Two of these end the travel of a robot's lifting shaft by running against urethane washers, 28 outside and 17 inside. The shaft is hardened, 16 mm h7, with an 11 mm bore, and must not be drilled or marked.

The lower one has 10.5 mm of shaft between the customer's tool end and the washer at the top of the stroke, and needs 0.5 mm of that as play. The upper one ends flush with the shaft's top, on its grooved part, and must pass a 35 mm hole when the cover comes off.

In a full-speed overrun each stops about 6 J, drive inertia included, while the motor still pushes with 370 N. It may slip a few millimetres but must stay on. It has to be movable with a hex key, and it sits in plain view in a dry room. We make 2,400 a year.

A set screw would mark the shaft, so the collar clamps all round: a ring 30 x 10, bored 16.01, with one 1.5 mm slit and an M3 screw 12 mm from the axis. The 10 mm height leaves the 0.5 mm of play.

With a class 10.9 screw at 1.8 N m the preload is 1.8 / (0.2 x 0.003) = 3 kN. The ring hinges opposite the slit, so the lever is 23.5 to 11.5 mm, and the grip is about 2 x 0.15 x 3 x 23.5/11.5 = 1.8 kN on a degreased shaft. Less the motor's push, 6 J moves it by 6 / 1,430 = 4 mm. The upper collar then still has 6 mm on the shaft. A test must confirm this.

The screw head sinks into a 6 mm pocket and stands less than 1 mm out of the 30 mm outline, so the upper collar still passes the 35 mm hole. Turned 303 stainless needs no coating, which would alter the bore.

CAD program (CadQuery, mm):

```python
"""Stop collar. Slit on +x; the clamp screw comes from -y."""

import cadquery as cq

CLEAR = {3: 3.4, 4: 4.5, 5: 5.5, 6: 6.6, 8: 9}
SHAFT_D = 16
COLLAR_D, COLLAR_H, COLLAR_SLIT, COLLAR_SCREW_R, COLLAR_SEAT = 30, 10, 1.5, 12, 2.5


def bored(outside, bore, low, high):
    """A profile closed through its bore, with a lead-in at each end."""
    return [(bore / 2 + 0.3, low), *outside, (bore / 2 + 0.3, high), (bore / 2, high - 0.3), (bore / 2, low + 0.3)]


def collar_profile():
    return [(COLLAR_D / 2 - 0.5, 0), (COLLAR_D / 2, 0.5), (COLLAR_D / 2, COLLAR_H - 0.5), (COLLAR_D / 2 - 0.5, COLLAR_H)]


screw = cq.Workplane("XZ", origin=(COLLAR_SCREW_R, 0, COLLAR_H / 2))

collar = (
    cq.Workplane("XZ")
    .polyline(bored(collar_profile(), SHAFT_D + 0.01, 0, COLLAR_H))
    .close()
    .revolve(360, (0, 0, 0), (0, 1, 0))
    .cut(cq.Workplane("XY").box(COLLAR_D, COLLAR_SLIT, COLLAR_H, centered=(False, True, False)))
    .cut(screw.workplane(offset=COLLAR_SEAT).circle(6 / 2).extrude(COLLAR_D - COLLAR_SEAT))
    .cut(screw.circle(CLEAR[3] / 2).extrude(COLLAR_SEAT))
    .cut(screw.circle(3 / 2).extrude(-COLLAR_D))
)

result = collar
```
